- Hangs under a jack's bed and carries one end of its crankshaft, the gear motor and a hand-lowering shaft. 300 a year.
- Datum: the crankshaft's axis; x level, y up, z outward from the gearbox's face; mm.
- Bed: underside at y 52. It offers two M8 screws at x ±42 and two 6 mm dowels at x ±20, standing out 10, all at z 10.
- Shaft bearing: 47 by 14, its outer face at z 20. It presses down with up to 1.9 kN.
- Gearbox: four M6 threads on a 75 circle, at 45° to the axes. Peak torque 120 N m.
- Crank: it turns from z 22 outward.
- Hand shaft: parallel to the crankshaft, at x −67, y −45, in two flanged bushes of 12 outside diameter. Its gear meshes with one on the gearbox.
- Dry, indoors.

Bearing, gearbox and hand shaft must keep their places to one another, or the gears mesh badly. So one plate of aluminium 6061 holds all three, and seat, holes and bore are milled in a single set-up.

It is 20 mm thick: the bearing's 14 mm seat leaves a 6 mm shoulder, and the crank clears it by 2 mm. That gap has no room for screw heads, so the gearbox's screws sink 7 mm into counterbores.

The plate hangs from two M8 screws. Each takes 950 N of the load, and the peak torque adds 120 N m / 84 mm = 1,430 N. Threads 17 mm deep suit that in aluminium. Dowels set its place.

The outline is just wide enough for the screws, except for one lower corner that reaches out round the hand shaft and leaves about 6 mm of metal there. The other corner is rounded off at 35 mm.

The part in CadQuery (millimetres):

```python
"""Drive cheek."""

import cadquery as cq

WEB = 6
LEAD_IN = 0.5
TROUGH_Z = 197
TROUGH_FLOOR = TROUGH_Z + WEB
BEARING_D = 47
BEARING_WIDTH = 14
BEARING_SHOULDER = 41
SEAT_D = BEARING_D - 0.02
CRANK_Z = 151
BED_Z = TROUGH_FLOOR
CHEEK = 20
CHEEK_SCREWS = 84
CHEEK_DOWELS = 40
CHEEK_HALF = 54
CHEEK_R = 48
GEARBOX_SCREWS = 75
WORM_Z = CRANK_Z - 45
WORM_END = 34
MITRE_BACK = 28
HAND_Y = -WORM_END - 5 - MITRE_BACK
HAND_D = 10
HAND_AT, HAND_CORNER = (HAND_Y, WORM_Z - CRANK_Z), (-83, -58)  # in the drive cheek
CLEAR = {3: 3.4, 4: 4.5, 5: 5.5, 6: 6.6, 8: 9, 10: 11}
PITCH = {3: 0.5, 4: 0.7, 5: 0.8, 6: 1, 8: 1.25, 10: 1.5, 12: 1.75}
POINT = 0.3


def pair(spacing):
    return -spacing / 2, spacing / 2


def around(x, y, low, high):
    """Selects what is centred on the upright axis through (x, y), between two heights."""
    return cq.selectors.BoxSelector((x - 1, y - 1, low), (x + 1, y + 1, high))


def core(d):
    """The tap drill of a thread."""
    return round(d - PITCH[d], 1)


def under(d):
    """The drill before a reamer."""
    return round(d - (0.5 if d > 13 else 0.2), 1)


def tap_depth(d, thread):
    """How deep the tap drill goes under a blind thread."""
    return thread + 3 * PITCH[d]


def blind(d, depth, drill, drilled):
    """The room of a blind hole and of the drill that went before; its mouth is at the origin and it runs to -y."""
    return (
        cq.Workplane("XY")
        .polyline([
            (0, 0), (d / 2, 0), (d / 2, -depth), (drill / 2, -depth),
            (drill / 2, -drilled), (0, -drilled - POINT * drill),
        ])
        .close()
        .revolve(360, (0, 0), (0, 1))
    )


def tapped(d, thread):
    return blind(d, thread, core(d), tap_depth(d, thread))


def reamed(d, depth):
    return blind(d, depth, under(d), depth + 1)


CHEEK_TOP, CHEEK_ROUND, CHEEK_THREAD, DOWEL_DEPTH, CAP_SEAT = BED_Z - CRANK_Z, 35, 17, 14, (11, 7)


def cheek(corner=(-CHEEK_HALF, -CHEEK_R), radius=CHEEK_ROUND):
    """A bearing plate about the crankshaft, its outer face on z = 0 and its top toward +y; one lower corner may stand out."""
    plate = (
        cq.Workplane("XY")
        .polyline([corner, (CHEEK_HALF, corner[1]), (CHEEK_HALF, CHEEK_TOP), (-CHEEK_HALF, CHEEK_TOP)])
        .close()
        .extrude(-CHEEK)
        .edges("|Z").edges("<Y").edges("<X").fillet(radius)
        .edges("|Z").edges("<Y").edges(">X").fillet(CHEEK_ROUND)
        .pushPoints([(0, 0)])
        .cboreHole(BEARING_SHOULDER, SEAT_D, BEARING_WIDTH)
        .edges(around(0, 0, -1, 1)).chamfer(LEAD_IN)
    )
    for x in pair(CHEEK_SCREWS):
        plate = plate.cut(tapped(8, CHEEK_THREAD).translate((x, CHEEK_TOP, -CHEEK / 2)))
    for x in pair(CHEEK_DOWELS):
        plate = plate.cut(reamed(6, DOWEL_DEPTH).translate((x, CHEEK_TOP, -CHEEK / 2)))
    return plate


result = (
    cheek(HAND_CORNER, 13)
    .polarArray(GEARBOX_SCREWS / 2, 45, 360, 4)
    .cboreHole(CLEAR[6], CAP_SEAT[0], CAP_SEAT[1])
    .pushPoints([HAND_AT])
    .hole(HAND_D + 2)
    .edges(around(*HAND_AT, -CHEEK - 1, 1)).chamfer(LEAD_IN)
)
```
